Two circuit boards on the back of a climbing robot need shelter from bark crumbs. Axes: x away from the bark, y sideways from the middle, z up the trunk; millimetres.

- The lower board is 46 wide at x 53, from z 37.5 to 88.5. The upper is 40 wide, from z 39.5 to 86.5, with parts up to x 77.
- Four chassis arm ends at y ±23.5, x 43.5, z 43 and 83 take 2.2 screws from the sides.
- Three moving rods with 5.6 sleeves run along z, at x 101.5, y 0 and at x 51, y ±29. Nothing may touch them.
- Drive parts begin at z 89.
- Cables leave at both ends, and about 1 W of heat must escape.
- The boards should be visible for checking, and the cover must come off with the rods in place.
- Ten a year, no mould.

The rods leave a narrow way round the boards, so the cover is a thin arch that follows it. Its inside radius is 23.5 about x 71, with straight legs down to x 39.5. That leaves 0.5 beside the lower board, 2.2 to the side sleeves and 3.7 to the outer one.

It is smoky clear PET film, 0.5 thick. The film shows the boards, and is flexible enough to be drawn out sideways under the rods once its four screws are out. The 2.4 holes lie on the straight legs, against the arm ends.

The length runs from z 34.5 to 88, past the upper board at both ends and just short of the drives; there the lower board's edge stands out by 0.5. The ends stay open for cables and air. Crumbs can still enter there, which I accept in dry weather. The side toward the bark is open too, up to 14 wide on either side of the chassis beam, and the cover leaves the lower board's back bare to crumbs. I therefore ask the lower board's designer for a coat of insulating varnish on that back, 0.05 to 0.1 thick, put on before the board is fitted. It leaves a round 7 wide bare at each of the board's four screw holes, where the board is seated. Crumbs can still settle on the back, but the varnish keeps them from bridging its joints. The cover needs no change for it.

The blank is a plain rectangle of about 138 by 53.5 with four holes. It is cut by laser and bent warm over a simple form, so no mould is needed.

CAD program (build123d, mm):

```python
"""Cover. z = 0 is its lower edge, at z 34.5 on the robot, and x = 0 the axis of its arch, at x 71. Unscrewed, the film draws out sideways under the rods."""

from build123d import *

SMALL_CLEAR = 2.4
DECK_Z = 63
POST_AT = (20, 16)
COVER_R, COVER_T, COVER_AXIS_X, COVER_FOOT_X, COVER_Z, COVER_SCREW_X = 23.5, 0.5, 71, 39.5, (34.5, 88), 43.5


def hole(at, along, d, depth, lead=0):
    """Cuts a hole into the part in hand, with a lead-in at its mouth."""
    mouth = Plane(at, z_dir=along)
    drill = Solid.make_cylinder(d / 2, depth, mouth)
    add(drill.fuse(Solid.make_cone(d / 2 + lead, d / 2, lead, mouth)) if lead else drill, mode=Mode.SUBTRACT)


ARM_Z = (DECK_Z - POST_AT[0], DECK_Z + POST_AT[0])

leg = COVER_AXIS_X - COVER_FOOT_X
with BuildPart() as cover:
    with BuildSketch():
        for r, mode in ((COVER_R + COVER_T, Mode.ADD), (COVER_R, Mode.SUBTRACT)):
            with Locations((-leg, 0)):
                SlotCenterToCenter(2 * leg, 2 * r, mode=mode)
        with Locations((-leg, 0)):
            Rectangle(4 * leg, 4 * COVER_R, align=(Align.MAX, Align.CENTER), mode=Mode.SUBTRACT)
    extrude(amount=COVER_Z[1] - COVER_Z[0])
    for z in ARM_Z:
        hole((COVER_SCREW_X - COVER_AXIS_X, -2 * COVER_R, z - COVER_Z[0]), (0, 1, 0), SMALL_CLEAR, 4 * COVER_R)

result = cover.part
```
